At the top of each platform leg a fork swivels on a stud, on two ball bearings of 15 mm bore. This part keeps the bearings on the stud when the leg pulls; allow for the drive's full 8.1 kN.

Take the upper face of the upper inner ring as datum. The stud ends 0.5 mm below it and has an M8 thread in its middle, for a cap screw with a 13 mm head. The inner ring's flat runs from 16 to 22 mm in diameter. The outer ring and its seal, outside that, turn with the fork and mustn't be touched. The fork's bore round the part is 29 mm. Above the datum, part and screw head together have 26 mm before the joint's ball.

The bearings are sealed and greased for life, but the part lies outside their seals, open to the air through the fork's slot; 240 a year.

The screw's head is 13 mm across and the bearing's bore 15 mm, so the ring would slip off over the head alone. A thick washer bridges the gap. It is turned from quenched and tempered C45 bar, then blackened and oiled against rust.

The outside is 21 mm. It covers most of the inner ring's flat and stays 0.5 mm a side inside its edge, clear of the seal. The bore is 9 mm, free for M8. Since the stud ends below the ring, the washer clamps the ring and not the stud.

Thickness is set by dishing. The head pushes at about 11 mm diameter and the ring holds at about 18.6 mm. Worked as a twisted ring, 5 mm gives roughly 310 MPa at the bore under 8.1 kN. At 3 mm it would be 2.8 times as much. Tightening loads the washer harder: at 25 N m the screw pulls about 18 kN, or 690 MPa by the same sum. That is over the bar's yield of 430 MPa, so the bore's edge gives a little when the screw is first tightened. The whole section gives only at 2π × 430 × 6 × 5² / 4 / 3.8 = 26,700 N, and only a part of the leg's pull adds to the 18 kN, so the washer holds. Normalised bar, with a yield of 305 MPa, would give at 19 kN and leave next to nothing in hand. With the 8 mm head on top the stack is 13 mm high, half the room.

CAD program (CadQuery, mm):

```python
"""Swivel washer."""

import cadquery as cq

CLEAR = {3: 3.4, 4: 4.5, 5: 5.5, 6: 6.6, 8: 9}
END_WASHER_D, END_WASHER_T = 21, 5

result = (
    cq.Workplane("XY")
    .circle(END_WASHER_D / 2)
    .circle(CLEAR[8] / 2)
    .extrude(END_WASHER_T)
    .faces("<Z or >Z")
    .edges()
    .chamfer(0.3)
)
```
